Please design the front half of a toy dog's head, with a friendly face. Datum: the nodding pivot, x forward, z up.

- Rear shell: meets you at x = 0, 56 wide, z = -12 to 44, with a rebate 0.9 deep, set in 0.87. Its four 2 mm screws reach x = 5.8 at y = ±12.4, z = 34.3 and y = ±19.3, z = 2.2, each through a socket for your boss, 4.6 across and 0.8 deep.
- Neck bracket: 3.6 mm pins on the pivot, to y = ±15.2, and 3.2 mm pins at z = 8, to y = ±14.2, both free from y = ±12.5. The head stops at ±10°.
- Switch knob: 2 square, tip at x = 12.9, z = 5; move it 2 each way, where the switch's detents draw it in over the last 0.2.
- Lenses: 18.8 across, flanges 20.2 by 1, centred at (16.6, ±16.9, 20.6), facing 36° out, 11.5° up.
- Nose: seat x = 31, z = 11; 4 mm stem; screw head at x = 27.4.
- Ear roots: 9.4 by 8.4, across the seam at y = ±23, z = 32.
- Neck opening: y = ±11.3, to x = 8.

A child pulls the nose with 70 N. Yearly: 200,000.

Everything that mates from behind can be drawn along x, so I make the shell an ABS moulding that opens fore and aft. Even the slanted eye openings are cut along x, which saves side cores. The wall is 1.8.

A lip 0.8 high enters the rear shell's rebate. Four bosses, 4.4 across at the mouth, take its screws. A 70 N pull on the nose passes through them to the rear shell, at 17.5 N each on average.

Two ribs, 1.6 thick, each carry half of a 3.8 mm bearing for the pivot pins. A window above it meets the second pin at 10°, so a child's push ends there and not in the switch.

The knob lies in a pocket 2.8 high with a flared mouth, which finds it as the head is closed. The nose has a bed at x = 31, backed by a boss for its screw.

The part in CadQuery (millimetres):

```python
"""Face shell."""

import math
import cadquery as cq

WALL = 1.8
DRAFT = 0.7
SKIN_SLOPE = 0.022  # draft of the sculpted faces, as a slope
REVEAL = 0.08  # each rim stands back from its seam
LIP_HIGH, LIP_FROM = 0.8, 0.92
BURIED = 0.5  # posts and ribs end so far under the skin
SIDES = (1, -1)  # left, right
PILOT_D = 1.6
BOSS_D = 4.4
SOCKET_DEEP = 0.8
NOD = 10
SKULL_Z, SKULL = 16.5, (27.8, (27.8, 28.3), (24.5, 29.3))
CHEEKS_Z, CHEEKS = 8.8, (26.6, (10.4, 19), (27.8, 16.5))
BROW_Z, BROW = 27.5, (20, 12.6, (22.4, 10))
MUZZLE_AT, MUZZLE = (20.6, 10.3), (11, (7.5, 8.5), 13.2)
CHIN_AT, CHIN = (19.3, 6), (12.3, (6.2, 9), 11.8)
SMILE = [(0, 5.6), (7.5, 3.4), (16, 5.8)]  # y, z
SMILE_DEEP, SMILE_END, DIMPLE_AT, DIMPLE_R, DIMPLE_DEEP = 0.9, 14.2, (13.4, 5.8), 2, 0.7
EYE_AT = (16.6, 16.9, 20.6)
EYE_OUT = 36
EYE_UP = 11.5
EYE_D = 19
SOCKET_SLOPE = 0.71
LENS_SEAT = 1.95
LENS_FLANGE_D = 20.2
NOSE_Z, NOSE_BED_X = 11, 31
NOSE_OUTLINE = [(0, 2.8), (3.2, 2.4), (5.1, 0.5), (3.6, -1.9), (1.1, -3.7)]
NOSE_STEM_D, NOSE_SCREW_X = 4, 27.4
HEAD_SCREWS = [(s * y, z) for y, z in ((12.4, 34.3), (19.3, 2.2)) for s in SIDES]
THROAT_Y, THROAT_FRONT, THROAT_BACK = 11.3, 8, 19.2  # the opening for the neck
EAR_AT, EAR_LEAN = (-3.3, 30.7, 24), 16.6
EAR_ROOT_U = -EAR_AT[0]
EAR_ROOT_V = 9.4
EAR_ROOT = (9.4, 8.4)
EAR_ROOT_R = 2.8
PIVOT_PIN_D = 3.6
STOP_PIN_D = 3.2
STOP_PIN_Z = 8
BEARING_Y = (12.6, 14.2)
FORK_X, FORK_Z, FORK_GAP = 10, 4.9, 2.8  # at the head's stops it has pushed the knob 1.85, and the switch's detent draws it home
RUN_PLAY = 0.2
SKIN_ORIGIN = (0, 0, 12)
SKIN_SIZE = (30, 27, 28)  # rough half sizes from the origin
SKIN_GRID, SKIN_CROWD = (71, 85), 0.6  # the lines of the surface, which crowd toward the crown


def tan(degrees):
    return math.tan(math.radians(degrees))


def turned(a, b, degrees):
    """The point (a, b) turned from the first axis toward the second."""
    c, s = math.cos(math.radians(degrees)), math.sin(math.radians(degrees))
    return a * c - b * s, a * s + b * c


def post(a, b, d, draft=DRAFT):
    """A round post or bore, d across at a, that grows by its draft toward b."""
    start = cq.Vector(a)
    way = cq.Vector(b) - start
    if draft:
        return cq.Solid.makeCone(d / 2, d / 2 + way.Length * tan(draft), way.Length, start, way)
    return cq.Solid.makeCylinder(d / 2, way.Length, start, way)


def rib(x, y, z, draft=DRAFT):
    """A rib or pocket between these limits, that grows by its draft from the first x to the second."""
    (y0, y1), (z0, z1) = sorted(y), sorted(z)
    ends = []
    for level in x:
        g = abs(level - x[0]) * tan(draft)
        ends.append([(level, y0 - g, z0 - g), (level, y1 + g, z0 - g), (level, y1 + g, z1 + g), (level, y0 - g, z1 + g)])
    walls = [[ends[0][i - 1], ends[0][i], ends[1][i], ends[1][i - 1]] for i in range(4)]
    faces = [
        cq.Face.makeFromWires(cq.Wire.makePolygon([cq.Vector(c) for c in corners], close=True))
        for corners in ends + walls
    ]
    return cq.Solid.makeSolid(cq.Shell.makeShell(faces))


def about(middle, size):
    return middle - size / 2, middle + size / 2


def both(span, side):
    return side * span[0], side * span[1]


def slanted(plane, d, a, b, draft=DRAFT):
    """A disc's path along x, from the level a over its plane to b, toward which it grows by its draft."""
    way = cq.Vector(1 / plane.zDir.x, 0, 0)
    grown = d + 2 * abs(b - a) * way.Length**2 * tan(draft)
    rims = [cq.Wire.makeCircle(size / 2, plane.origin + way * level, plane.zDir) for size, level in ((d, a), (grown, b))]
    return cq.Solid.makeLoft(rims, True)


def mass(u, v, w, size, full=2.0, blunt=2.0):
    """A rounded mass of these half sizes, each one number or (plus side, minus side). full shapes its section across w, blunt its profile: 2 is an ellipse, 4 nearly square."""
    a, b, c = (r[t < 0] if isinstance(r, tuple) else r for r, t in zip(size, (u, v, w)))
    u, v, w = abs(u) / a + 1e-9, abs(v) / b + 1e-9, abs(w) / c + 1e-9
    across = (u**full + v**full) ** (1 / full)
    k = (across**blunt + w**blunt) ** (1 / blunt)
    share = (across / k) ** (blunt - 1)
    return (k - 1) / math.hypot(share * (u / across) ** (full - 1) / a, share * (v / across) ** (full - 1) / b, (w / k) ** (blunt - 1) / c)


def blend(a, b, width):
    """Two forms joined with a fillet."""
    return min(a, b) - max(width - abs(a - b), 0) ** 3 / (6 * width**2)


def carve(a, b, width):
    """What lies inside both forms, with the edge rounded."""
    return -blend(-a, -b, width)


def eased(rows, x):
    """The row at x, on a smooth curve through the given ones."""
    a, b = next(((a, b) for a, b in zip(rows, rows[1:]) if x < b[0]), rows[-2:])
    t = (1 - math.cos(math.pi * min(max((x - a[0]) / (b[0] - a[0]), 0), 1))) / 2
    return [p + (q - p) * t for p, q in zip(a[1:], b[1:])]


def head_form(x, y, z, wall):
    y = abs(y)
    below = eased(SMILE, y)[0] - z
    x += SMILE_DEEP * math.exp(-((below / ((2.4 if below > 0 else 0.9) + wall)) ** 2) - (y / (SMILE_END + wall)) ** 14) * min(max(x / 15, 0), 1)
    x += DIMPLE_DEEP * math.exp(-(math.dist((y, z), DIMPLE_AT) / (DIMPLE_R + wall)) ** 2) * min(max(x / 15, 0), 1)
    form = mass(y, z - SKULL_Z, x, SKULL, blunt=2.15)
    form = blend(form, mass(y, z - CHEEKS_Z, x, CHEEKS, blunt=3 if x > 0 else 2), 4)
    form = blend(form, mass(y, z - BROW_Z, x, BROW, blunt=3), 4)
    ahead, across = turned(x - EYE_AT[0], y - EYE_AT[1], -EYE_OUT)
    ahead, up = turned(ahead, z - EYE_AT[2], -EYE_UP)
    form = carve(form, 0.85 * (ahead + SOCKET_SLOPE * blend(0, EYE_D / 2 + 0.6 - math.hypot(across, up), 1.5)), 3.4)
    snout = blend(mass(y, z - MUZZLE_AT[1], x - MUZZLE_AT[0], MUZZLE, blunt=2.4), mass(y, z - CHIN_AT[1], x - CHIN_AT[0], CHIN), 3)
    return blend(form, snout, 5.2) + wall


def surface_point(form, start, way):
    """Where the ray from inside a form leaves it."""
    at = lambda t: [p + t * d for p, d in zip(start, way)]
    near, far = 0.02, 2.6
    for _ in range(10):
        middle = (near + far) / 2
        near, far = (middle, far) if form(*at(middle)) < 0 else (near, middle)
    a, b = form(*at(near)), form(*at(far))
    return at(near + (far - near) * a / (a - b))


def skin_points(ways, wall):
    """Points of the sculpted form, drafted from its parting plane."""
    drafted = lambda x, y, z: head_form(x, y, z, wall) + SKIN_SLOPE * x
    return [cq.Vector(*surface_point(drafted, SKIN_ORIGIN, [w * s for w, s in zip(way, SKIN_SIZE)])) for way in ways]


def skin(wall):
    def way(u, v):
        swing, heading = math.radians(102) * math.hypot(u, v), math.atan2(v, u)
        return math.cos(swing), math.sin(swing) * math.cos(heading), math.sin(swing) * math.sin(heading)

    us, vs = ([t * (1 - SKIN_CROWD + SKIN_CROWD * t * t) for t in (2 * k / (n - 1) - 1 for k in range(n))] for n in SKIN_GRID)
    sections = [cq.Edge.makeSpline(skin_points([way(u, v) for v in vs], wall), parameters=list(range(len(vs)))) for u in us]
    return cq.Solid.makeLoft([cq.Wire.assembleEdges([section]) for section in sections]).Faces()[0]


def parted(wall, level, size=160):
    """What lies inside and outside the skin, ahead of this level."""
    x, y, z = SKIN_ORIGIN
    ahead = cq.Solid.makeBox(size / 2, size, size, cq.Vector(x + level, y - size / 2, z - size / 2))
    return sorted(ahead.split(skin(wall)).Solids(), key=lambda solid: solid.Volume())[-2:]


def plug(wall, a, b):
    """The seam's outline, set in by wall, between two levels."""
    ways = [(0, *turned(1, 0, 5 * k)) for k in range(72)]
    outline = cq.Wire.assembleEdges([cq.Edge.makeSpline(skin_points(ways, wall), periodic=True)])
    return cq.Solid.extrudeLinear(outline.translate(cq.Vector(a, 0, 0)), [], cq.Vector(b - a, 0, 0))


def eye_plane(side):
    ahead, up = turned(1, 0, EYE_UP)
    forward, outward = turned(ahead, 0, EYE_OUT)
    return cq.Plane(origin=(EYE_AT[0], side * EYE_AT[1], EYE_AT[2]), normal=(forward, side * outward, up))


def ear_plane(side):
    outward, up = turned(1, 0, EAR_LEAN)
    return cq.Plane(origin=(EAR_AT[0], side * EAR_AT[1], EAR_AT[2]), xDir=(1, 0, 0), normal=(0, side * outward, up))


def ear_root(inset, a, b, slope=0.012):
    """The box that an ear stands on, between two levels."""
    rims = []
    for w in (a, b):
        g = slope * w - inset
        rim = cq.Sketch().rect(EAR_ROOT[0] + 2 * g, EAR_ROOT[1] + 2 * g).vertices().fillet(EAR_ROOT_R + g).reset()
        rims.append(rim.moved(cq.Location(cq.Vector(EAR_ROOT_U, EAR_ROOT_V, w))))
    return cq.Workplane(ear_plane(-1)).placeSketch(*rims).loft(ruled=True)


def pivot_ribs(x):
    """Ribs from the seam to x, each with half a pivot bearing and a stop for the bracket's second pin."""
    ribs = []
    stop = STOP_PIN_Z * math.sin(math.radians(NOD)) + STOP_PIN_D / 2
    for s in SIDES:
        bearing = post((0, s * 10, 0), (0, s * 17, 0), PIVOT_PIN_D + RUN_PLAY, 0)
        window = rib((-1, stop), both((10, 17), s), about(STOP_PIN_Z, STOP_PIN_D + 0.8), 0)
        ribs.append(rib((0.02, x), both(BEARING_Y, s), (-3.6, STOP_PIN_Z + STOP_PIN_D)).cut(bearing, window))
    return ribs


def nose(x, deep, grow):
    """The nose's outline, grown, from x forward."""
    half = [(y + grow * y / math.hypot(y, z), z + grow * z / math.hypot(y, z)) for y, z in NOSE_OUTLINE]
    points = [cq.Vector(x, y, NOSE_Z + z) for y, z in half + [(-y, z) for y, z in half[:0:-1]]]
    outline = cq.Wire.assembleEdges([cq.Edge.makeSpline(points, periodic=True)])
    return cq.Solid.extrudeLinear(outline, [], cq.Vector(deep, 0, 0))


# The throat and the holes for the ears' roots, through both head shells
throat = (
    cq.Workplane("XY", origin=(0, 0, -20))
    .moveTo(0, THROAT_Y)
    .bezier([(0.6 * THROAT_FRONT, THROAT_Y - 0.3), (THROAT_FRONT, 0.6 * THROAT_Y), (THROAT_FRONT, 0)], includeCurrent=True)
    .bezier([(THROAT_FRONT, -0.6 * THROAT_Y), (0.6 * THROAT_FRONT, 0.3 - THROAT_Y), (0, -THROAT_Y)], includeCurrent=True)
    .bezier([(-0.75 * THROAT_BACK, 0.3 - THROAT_Y), (-THROAT_BACK, -0.75 * THROAT_Y), (-THROAT_BACK, 0)], includeCurrent=True)
    .bezier([(-THROAT_BACK, 0.75 * THROAT_Y), (-0.75 * THROAT_BACK, THROAT_Y - 0.3), (0, THROAT_Y)], includeCurrent=True)
    .close()
    .extrude(18.6)
)
right = ear_root(-0.08, -9.4, 0)

fork = rib((FORK_X, 36), about(0, 6.4), about(FORK_Z, FORK_GAP + 2.2))
slot = rib((FORK_X, 36), about(0, 4.2), about(FORK_Z, FORK_GAP), -DRAFT)
mouth = rib((FORK_X + 0.9, FORK_X - 0.1), about(0, 4.1), about(FORK_Z, FORK_GAP - 0.1), 25)

# The solid with the plug that enters the other shell's rebate, less the room inside both
face = (
    cq.Workplane(obj=parted(0, REVEAL)[0])
    .union(plug(LIP_FROM, -LIP_HIGH, 0.3))
    .cut(parted(WALL, -LIP_HIGH - 0.2)[0])
    .cut(throat)
    .cut(right)
    .cut(right.mirror("XZ"))
)

inside = pivot_ribs(30) + [fork.cut(slot, mouth)]
for y, z in HEAD_SCREWS:
    pilot = post((-SOCKET_DEEP, y, z), (14 - SOCKET_DEEP, y, z), PILOT_D + 0.08, -DRAFT)
    inside.append(post((-SOCKET_DEEP, y, z), (30, y, z), BOSS_D).cut(pilot))
inside += [post((NOSE_SCREW_X, 0, NOSE_Z), (36, 0, NOSE_Z), NOSE_STEM_D + 2.2), nose(NOSE_BED_X - 1.2, 5, 0.6)]

# Posts and ribs, ended inside the wall
outside = parted(BURIED, -0.1)[1]
for feature in inside:
    for solid in feature.cut(outside).Solids():
        face = face.union(solid)

for s in SIDES:
    face = face.cut(slanted(eye_plane(s), EYE_D - 0.1, 2, -4))
for s in SIDES:
    face = face.cut(slanted(eye_plane(s), LENS_FLANGE_D + 0.2, -LENS_SEAT, -9))
face = face.cut(nose(NOSE_BED_X, 6, 0.08))
face = face.cut(post((26, 0, NOSE_Z), (33, 0, NOSE_Z), NOSE_STEM_D + 0.15))

result = face
```
